- Closes the underside of a small quadcopter and carries its sliding battery. 200,000 a year.
- Datum: ground z = 0, centre plane x = 0, y aft from mid-aircraft; mm.
- Frame above: rim at z 18, half width 16.35, inner faces x ±15.3, tail y 60.3. Ahead of y -43.5 the rim runs on as two arms beside the camera, to y -61. It takes 1.7 mm screws at (±12.9, -40.3) and (±19.3, 57.8).
- Battery: 30 wide, y -4.2 to 65.8, underside z 10; enters from the tail, needs cooling air. 36 g, so 0.35 J in a 1 m fall.
- Battery plug: axis x 6, z 16.5; flange x 0.2 to 10.8, 2 thick, 4.4 high, centred at y -8.2.
- Heat sink: 18 x 10 at (0, -22.7), down to z 9.7, needs open air.
- Camera lens: diameter 4.4 at (0, -31.6); lights at (±7.5, -31.6).
- Driver access for 3.2 mm screw heads: (±8.8, -37.6), (±8, 46).
- A tilting camera needs |x| < 10.8 free ahead of y -43.5; its 6.6 mm ribbon passes aft at z 15.2.
- Stay above z 6.

The cover is a floor, a battery guide and a set of openings, so one ABS injection moulding does it. Walls are 0.9 mm, with 1 degree of draft on the sides and 0.6 degree round the camera's gap and on ribs and wells. The floor's inner face is at z 9.9, 0.1 mm under the battery, and a ramp at the open tail leads the pack in.

Two windows, 24 x 44 and 9 x 12 mm, let air reach the battery. The heat sink's window leaves 0.9 mm at each side and 2.7 mm behind. Lens and lights have 5.4 and 2.2 mm holes; 3.7 mm holes pass the driver.

The front screws sit in deep wells with their seats at z 17. The rear pair needs ears, because their places lie outside the body. Two tabs rise 1.2 mm past the rim and centre the cover between the frame's inner faces. Half a box holds the plug by its flange. The front is cut back between two chins for the camera, with a notch for its ribbon. The fall remains to be tested.

The model, in build123d:

```python
"""Belly cover."""

import math
from functools import cache
from build123d import *

WALL = 0.9
SKIN = 1.0  # thickness of the ears and under the screw heads
DRAFT = 1.0
RIB_DRAFT = 0.6
PLAY = 0.2
SIDES = (1, -1)
FLOOR_Z = 18  # between duct frame and belly cover
FLANK_X = 17
STATIONS = [
    ((61.5, 21), (12, 59, 21), (52, 17)),
    ((61, 29.5), (11.4, 58.4, 29), (51.4, 20)),
    ((57.5, 35), (11, 55.6, 34.2), (49.5, 22)),
    ((48, 38.9), (11.6, 47.6, 37.3), (44, 23.3)),
    ((36, 41.8), (12.1, 36, 40), (35, 23.8)),
    ((18, 45.3), (12.4, 18, 43.4), (18, 24)),
    ((0, 48), (12.6, 0, 46.3), (0, 24.3)),
    ((-18, 49.7), (12.9, -18, 48.6), (-18, 27)),
    ((-32, 50.4), (13.3, -32, 49.7), (-32, 39)),
    ((-44, 50.4), (13.4, -44, 49.9), (-44, 42.6)),
    ((-53, 49.6), (13.4, -53, 49.2), (-52, 42.6)),
    ((-59, 48.2), (13.4, -59, 47.9), (-57, 42.2)),
    ((-63.6, 46.1), (13.4, -63.5, 46), (-60, 41)),
    ((-66.4, 42.8), (13.4, -66.3, 42.8), (-61.6, 39)),
    ((-67.4, 38.5), (13.4, -67.3, 38.5), (-62.2, 36)),
    ((-67.7, 32), (13.4, -67.6, 32), (-62.5, 30)),
    ((-68, 21), (13.4, -67.9, 21), (-62.8, 20)),
]
CHIN_Z = 27
SLOT_X = 10.8  # half the gap between the chins
HULL_X = 16.35  # at FLOOR_Z
BELLY_Z = 9
TAIL_Y = 60.3
KEEL = [(-67.7, CHIN_Z), (-67.4, 23.8, 6), (-60, 16.8, 15), (-49, 10.6, 20), (-14, BELLY_Z, 100), (TAIL_Y, BELLY_Z)]  # y, z, radius
BILGE_R = 1.6
BULKHEAD_Y = -43.5  # behind the camera
CLEAR_D = 1.9
HEAD_ROOM = 3.7
NOSE_SCREWS = [(s * 8.8, -37.6, 36) for s in SIDES]
TAIL_SCREWS = [(s * 8, 46, 26) for s in SIDES]
BAY_SCREWS = [(s * 12.9, -40.3, FLOOR_Z - SKIN) for s in SIDES]
EAR_SCREWS = [(s * 19.3, 57.8, FLOOR_Z - SKIN) for s in SIDES]
RIBBON_W = 6.6  # 21 ways at 0.3
FLOW_Y = -31.6
FLOW_LENS_D = 4.4
PACK_Y, PACK_Z = -4.2, 10
PACK_W = 30
PACK_SPLIT = 6.5
PACK_BEVEL = 1.4
POWER_X = 6
POWER_W = 7.6
POWER_H = 4.4
POWER_KEY = 1
POWER_FLANGE_Y = PACK_Y - 4
VIDEO_Y = -27.3
VIDEO_Z = 15.7
SINK_Y = 4.6
SINK_W = 18
SINK_L = 10
LIGHTS = [(s * 7.5, FLOW_Y - VIDEO_Y) for s in SIDES]
BELLY_WINDOWS = [(-12, 12, -2, 42), (-4.5, 4.5, 44, 56)]  # under the battery, which they cool


def slope(degrees):
    return math.tan(math.radians(degrees))


def outline(points, plane=Plane.XY):
    """A face through points (u, v); a third number rounds that corner."""
    with BuildSketch(plane) as sketch:
        with BuildLine():
            Polyline(*[p[:2] for p in points], close=True)
        make_face()
        for u, v, radius in (p for p in points if len(p) == 3):
            fillet(sketch.vertices().sort_by_distance((u, v, 0))[0], radius)
    return sketch.sketch


def inset(points, wall):
    """A run of corners moved to its left by wall, with the radii that keep the wall even."""
    ways = [Vector(b[0] - a[0], b[1] - a[1]).normalized() for a, b in zip(points, points[1:])]
    moved = []
    for p, a, b in zip(points, [ways[0], *ways], [*ways, ways[-1]]):
        shift = Vector(-a.Y - b.Y, a.X + b.X) * (wall / (1 + a.dot(b)))
        moved.append((p[0] + shift.X, p[1] + shift.Y, *(r - wall * math.copysign(1, a.cross(b).Z) for r in p[2:])))
    return moved


def turned(points, degrees=360):
    """A profile (r, z) revolved about z, evenly to both sides of +x."""
    with BuildPart() as body:
        revolve(outline(points, Plane.XZ).rotate(Axis.Z, -degrees / 2 if degrees < 360 else 0), Axis.Z, degrees)
    return body.part


def prism(points, plane, half):
    """An outline drawn out to both sides of its plane."""
    with BuildPart() as body:
        extrude(outline(points, plane), half, both=True)
    return body.part


def drafted(face, z0, z1, draft):
    """A face of the XY plane, drawn from z0 to z1 and narrowing on the way."""
    body = Solid.extrude_taper(face, face.normal_at() * abs(z1 - z0), draft) if draft else Solid.extrude(face, (0, 0, z1 - z0))
    return (body if body.center().Z * (z1 - z0) > 0 else body.mirror(Plane.XY)).moved(Location((0, 0, z0)))


def block(x0, x1, y0, y1, z0, z1, draft=0.0, radius=0.0):
    """A block that has these sizes at z0 and narrows toward z1."""
    corner = (radius,) if radius else ()
    return drafted(outline([(x, y, *corner) for x, y in ((x0, y0), (x1, y0), (x1, y1), (x0, y1))]).face(), z0, z1, draft)


def post(x, y, d, z0, z1, draft=0.0):
    """A round post that is d across at z0 and narrows toward z1."""
    return turned([(0, z0), (d / 2, z0), (d / 2 - abs(z1 - z0) * slope(draft), z1), (0, z1)]).moved(Location((x, y, 0)))


def both_sides(shape):
    return [shape, shape.mirror(Plane.YZ)]


@cache
def hull(wall=0.0):
    """The lower body, which duct frame and belly cover share, with its two chins. With wall, the room inside."""
    top = CHIN_Z + wall
    side = [(HULL_X + (z - FLOOR_Z) * slope(DRAFT) - wall, z) for z in (BELLY_Z - 0.5, top)]
    keel = inset(KEEL, wall)
    with BuildPart() as body:
        add(prism([(keel[0][0], top), *keel[1:-1], (TAIL_Y + wall, keel[-1][1]), (TAIL_Y + wall + 0.3, top)], Plane.YZ, 20))
        x, z = side[0][0], BELLY_Z + wall
        bilge = [side[1], (x + 0.02, z + BILGE_R, 3 - wall), (x - BILGE_R, z - 0.3)]
        add(prism([*bilge, *[(-p[0], *p[1:]) for p in bilge[::-1]]], Plane.XZ, 80), mode=Mode.INTERSECT)
        (cx, cy, _), (fy, _) = STATIONS[-1][1:]
        bevel = [(cx - 1.8 - 1.25 * wall, cy - 2.5), (FLANK_X + 1.8 - 1.25 * wall, fy + 2.5), (25, cy - 5)]
        corner = outline(bevel, Plane.XY.offset(top + 1)).face()
        corner = Solid.extrude(corner, (-0.5, 0.3, -24))
        add(both_sides(corner), mode=Mode.SUBTRACT)
        low, high = (SLOT_X + wall + (CHIN_Z - z) * slope(RIB_DRAFT) for z in (5, 30))
        gap = [(-low, -75), (low, -75), (low, BULKHEAD_Y + wall + 0.25), (-low, BULKHEAD_Y + wall + 0.25)]
        add(drafted(outline(gap).face(), 5, 30, RIB_DRAFT), mode=Mode.SUBTRACT)
    return body.part


def screw_well(x, y, z0, seat):
    """The counterbore from z0 up to a screw's seat, and the clear hole above it."""
    mouth = HEAD_ROOM / 2 + (seat - z0) * slope(RIB_DRAFT)
    return turned([(0, z0), (mouth, z0), (HEAD_ROOM / 2, seat), (CLEAR_D / 2, seat), (CLEAR_D / 2, seat + SKIN + 0.1), (0, seat + SKIN + 0.1)]).moved(Location((x, y, 0)))


def well_tube(x, y, z0, seat):
    return post(x, y, HEAD_ROOM + 2 * WALL + 2 * (seat + SKIN - z0) * slope(RIB_DRAFT), z0, seat + SKIN, RIB_DRAFT)


def power_notch(y0, y1, z, way):
    """The U that a connector's housing lies in: its axis is at z, and it is open toward way."""
    return block(POWER_X - POWER_W / 2 - 0.1, POWER_X + POWER_W / 2 + 0.1, y0, y1, z - way * (POWER_H / 2 + 0.1), z + way * 3, -DRAFT)


def plug_cradle(root):
    """One half of the box that holds the battery plug by its flange; it stands on the wall at root."""
    axis = PACK_Z + PACK_SPLIT
    way = math.copysign(1, root - axis)
    x, y, rim = POWER_W / 2 + 1.2, 1.15, axis + way * PLAY
    with BuildPart() as cradle:
        add(block(POWER_X - x - POWER_KEY - WALL, POWER_X + x + WALL, POWER_FLANGE_Y - y - WALL, POWER_FLANGE_Y + y + WALL, rim, root, -RIB_DRAFT))
        add(block(POWER_X - x - POWER_KEY, POWER_X + x, POWER_FLANGE_Y - y, POWER_FLANGE_Y + y, axis, root + way, RIB_DRAFT), mode=Mode.SUBTRACT)
        add(power_notch(POWER_FLANGE_Y - 3, POWER_FLANGE_Y + 3, axis, -way), mode=Mode.SUBTRACT)
    return cradle.part


def ribbon_notch():
    """The way of the camera's ribbon through the belly's bulkhead."""
    half = RIBBON_W / 2 + 1
    return block(-half, half, BULKHEAD_Y - 0.5, BULKHEAD_Y + 2, VIDEO_Z - 1.6, FLOOR_Z + 0.1, -3)


def mouth_ramp():
    """Leads the battery onto the belly's floor."""
    floor = BELLY_Z + WALL
    return prism([(TAIL_Y - 2, floor + 0.1), (TAIL_Y + 0.4, floor - 0.5), (TAIL_Y + 0.4, floor + 0.1)], Plane.YZ, PACK_W / 2 - PACK_BEVEL)


@cache
def make_belly_cover():
    floor = BELLY_Z + WALL
    with BuildPart() as room:
        add(hull(WALL))
        add([well_tube(x, y, BELLY_Z, z) for x, y, z in BAY_SCREWS], mode=Mode.SUBTRACT)
    with BuildPart() as belly:
        add(hull())
        add(room.part, mode=Mode.SUBTRACT)
        split(bisect_by=Plane.XY.offset(FLOOR_Z), keep=Keep.BOTTOM)
        add(plug_cradle(floor - 0.2))
        x, y, z = EAR_SCREWS[0]
        add(both_sides(prism([(HULL_X - 0.5, y - 2.1), (x + 2.1, y - 2.1, 2), (x + 2.1, y + 2.1, 2), (HULL_X - 0.5, y + 2.1)], Plane.XY.offset(z + SKIN / 2), SKIN / 2)))
        add(both_sides(block(HULL_X - 2.3, HULL_X - 1.15, -15, -12.5, floor - 0.1, FLOOR_Z + 1.2, RIB_DRAFT)))  # these centre it in the frame
        add(both_sides(block(HULL_X - 1.6, HULL_X - 0.6, -14.8, -12.7, floor + 0.9, FLOOR_Z - 0.1, RIB_DRAFT)))
        add([post(x, y, CLEAR_D, z - 0.1, FLOOR_Z + 0.1) for x, y, z in EAR_SCREWS], mode=Mode.SUBTRACT)
        add([screw_well(x, y, BELLY_Z, z) for x, y, z in BAY_SCREWS], mode=Mode.SUBTRACT)
        add([post(x, y, HEAD_ROOM, BELLY_Z - 0.1, floor + 2) for x, y, _ in NOSE_SCREWS + TAIL_SCREWS], mode=Mode.SUBTRACT)  # the driver's way to the screws above
        add(post(0, FLOW_Y, FLOW_LENS_D + 1, BELLY_Z, floor + 1.5), mode=Mode.SUBTRACT)
        add([post(x, VIDEO_Y + y, 2.2, BELLY_Z, floor + 1.5) for x, y in LIGHTS], mode=Mode.SUBTRACT)
        x, y, air = SINK_W / 2, VIDEO_Y + SINK_Y, 0.9
        add(block(-x - air, x + air, y - SINK_L / 2 - 0.3, y + SINK_L / 2 + 3 * air, BELLY_Z - 0.1, floor + 1.5, radius=0.6), mode=Mode.SUBTRACT)  # the heat sink's fins stand in the open air
        add([block(*window, BELLY_Z - 0.1, floor + 0.1, radius=3) for window in BELLY_WINDOWS], mode=Mode.SUBTRACT)
        add(ribbon_notch(), mode=Mode.SUBTRACT)
        add(mouth_ramp(), mode=Mode.SUBTRACT)
    return belly.part


result = make_belly_cover()
```
